The rear end of the robot's water pipe needs a support on the hull deck, just ahead of where the hose plugs in.

Datum is the line through two M8 studs on the deck, 62 mm either side of the centreline. They stand 20 mm high, each with a weld collar at its root, 9 mm across and 1 mm high.
- The pipe ends in a stainless socket, 86 mm outside, its axis 63 mm above the deck. It begins 23 mm ahead of the studs and runs rearward.
- A lid that has to lift straight up ends 23 mm ahead of the studs.
- The deck ends 11 mm behind them.

The pipe's front mount takes all pull along the pipe. Yours must hold the tail up and sideways: when the hose drags at an angle, that is 1.5 kN to either side. Pipe and support lift off together for service, and the studs may be a millimetre or two out. It gets wet every time. 100 a year.

Only 34 mm lies between the lid and the end of the deck, so the support is an upright with one foot turned to the rear. The upright stands 22 mm ahead of the studs, 1 mm clear of the lid, and the foot is 33 mm long.

It is folded from 4 mm 304 sheet, which can be welded to the stainless socket and needs no paint. The top is cut out to 86.2 mm and cups the lower half of the socket up to its axis. The upright is 152 mm wide at the foot and narrows to 112 mm at the top.

Sideways it works on edge: 1,500 × 63 N mm on 4 × 152²/6 mm³ is 6 MPa in the upright. Along the pipe it is much softer, which suits, as the front mount takes that pull.

The foot is the weakest place, as only the studs hold it down, behind the upright. The side load lifts it at one stud with 94,500 / 124 = 762 N. Up to 12 mm lies between the upright's middle and the washer's edge, and about 28 mm of the foot's width bends there: 762 × 12 N mm on 28 × 4²/6 mm³ is about 120 MPa. 304 yields at some 205 MPa, so it holds.

The foot's holes are 13 mm. Round the studs' 9 mm collars that takes up 2 mm of error each way, as much as the studs may be out; 11 mm holes would take up only 1 mm. Over them go stainless washers 21 mm across and 4 mm thick. With a stud 2 mm out, the hole's far edge lies 8.5 mm from the stud's middle, and a plain 16 mm washer reaches only 8 mm. Foot and washer take 8 mm of the studs' 20 mm, which leaves 12 mm for a lock nut.

The model, in CadQuery:

```python
"""Pipe support.

x runs rearward from the upright's front face, 22 mm ahead of the studs, and z up from the deck.
The constants are places on the robot: x from the front tip of its tracks, z from the floor.
"""

import cadquery as cq

HULL_Z1 = 280
FEED_Z = 343
SUPPORT_X, SUPPORT_BOLT = 926, (948, 62)
SUPPORT_T = 4

SUPPORT_FEET = [(SUPPORT_BOLT[0], side * SUPPORT_BOLT[1]) for side in (-1, 1)]

height, reach = FEED_Z - HULL_Z1, SUPPORT_BOLT[0] - SUPPORT_X
radius = 5  # inside the bend

# The bent sheet, at its full width
support = (
    cq.Workplane("XZ")
    .polyline([
        (0, 0), (reach + 11, 0), (reach + 11, SUPPORT_T),
        (SUPPORT_T, SUPPORT_T), (SUPPORT_T, height), (0, height),
    ])
    .close()
    .extrude(76, both=True)
)
support = support.edges("|Y and <X and <Z").fillet(radius + SUPPORT_T)
support = support.edges(cq.selectors.NearestToPointSelector((SUPPORT_T, 0, SUPPORT_T))).fillet(radius)

# The upright narrows towards its top
outline = (
    cq.Workplane("YZ")
    .polyline([(-76, 0), (76, 0), (76, 24), (56, height), (-56, height), (-76, 24)])
    .close()
    .extrude(reach + 11)
)
support = support.intersect(outline)

saddle = cq.Workplane("YZ").center(0, height).circle(86.2 / 2).extrude(SUPPORT_T)
stud_holes = (
    cq.Workplane("XY")
    .pushPoints([(reach, y) for _, y in SUPPORT_FEET])
    .circle(13 / 2)  # 2 mm of play round the studs' 9 mm collars
    .extrude(SUPPORT_T)
)

result = support.cut(saddle).cut(stud_holes)
```
